The conductor of a four-pole induction rotor links 22 closed slots through a laminated core 100 mm long and 61.4 mm across. The slots are 9.4 x 3.4 mm with round ends, centred at radius 25 mm, and twist by 15° from end to end. Beyond the core the shaft measures 30 mm in front and 24 mm behind; the fixed winding heads begin at radius 32 mm, and 30 mm is free endways on each side. It runs at 4,050 rpm and makes up to 26 N m. We need 1,500 a year at low cost.

Separate bars can't easily be pushed through twisted slots and would need 44 joints to their rings. Pressure casting fills all 22 slots and both rings in one shot, with the core standing in the die. A380 flows well into such long, thin bars. It conducts worse than pure aluminium, so the rotor slips more and runs warmer; that is to be tested.

In a four-pole cage with 22 bars, a ring carries about 1.8 times a bar's current. A bar has 29.5 mm² of section. Rings 6.5 mm long, from radius 19 to 30.2 mm, have about 70 mm², or 2.4 times as much, so they run cooler than the bars.

The rings overlap the slots' ends inside and outside. They stop 0.5 mm short of the core's edge, which leaves the die a rim of steel to seal on, and 1.8 mm short of the winding. Both flanks taper for release.

The model, in FreeCAD:

```python
"""Rotor cage."""

import FreeCAD as App
import Part
from FreeCAD import Vector

STACK_L = 100
STATOR_BORE = 62
AIR_GAP = 0.3
STATOR_SLOTS = 24
BARS = 22
BAR_W = 3.4
BAR_L = 9.4
BRIDGE = 1
SKEW = 360 / STATOR_SLOTS
ROTOR_R = STATOR_BORE / 2 - AIR_GAP
BAR_R = ROTOR_R - BRIDGE - BAR_L / 2
RING_IN, RING_OUT, RING_L = 19, 30.2, 6.5


def cage_bar():
    r = BAR_W / 2
    x1 = BAR_R - BAR_L / 2 + r
    x2 = BAR_R + BAR_L / 2 - r
    section = Part.Wire([
        Part.LineSegment(Vector(x1, -r, 0), Vector(x2, -r, 0)).toShape(),
        Part.Arc(Vector(x2, -r, 0), Vector(x2 + r, 0, 0), Vector(x2, r, 0)).toShape(),
        Part.LineSegment(Vector(x2, r, 0), Vector(x1, r, 0)).toShape(),
        Part.Arc(Vector(x1, r, 0), Vector(x1 - r, 0, 0), Vector(x1, -r, 0)).toShape(),
    ])
    spine = Part.Wire([Part.makeLine(Vector(0, 0, 0), Vector(0, 0, STACK_L))])
    helix = Part.Wire(Part.makeHelix(STACK_L * 360 / SKEW, STACK_L, 1).Edges)
    sweep = Part.BRepOffsetAPI.MakePipeShell(spine)
    sweep.setAuxiliarySpine(helix, False, 0)
    sweep.add(section)
    sweep.build()
    sweep.makeSolid()
    return sweep.shape()


def end_ring(face, way):
    base, axis = Vector(0, 0, face), Vector(0, 0, way)
    outer = Part.makeCone(RING_OUT, RING_OUT - 0.4, RING_L, base, axis)
    inner = Part.makeCone(RING_IN, RING_IN + 0.6, RING_L, base, axis)
    return outer.cut(inner)


bar = cage_bar()
bars = [bar.rotated(Vector(0, 0, 0), Vector(0, 0, 1), i * 360 / BARS) for i in range(BARS)]
cage = end_ring(0, -1).multiFuse([end_ring(STACK_L, 1)] + bars)

result = cage
Part.show(result)
```
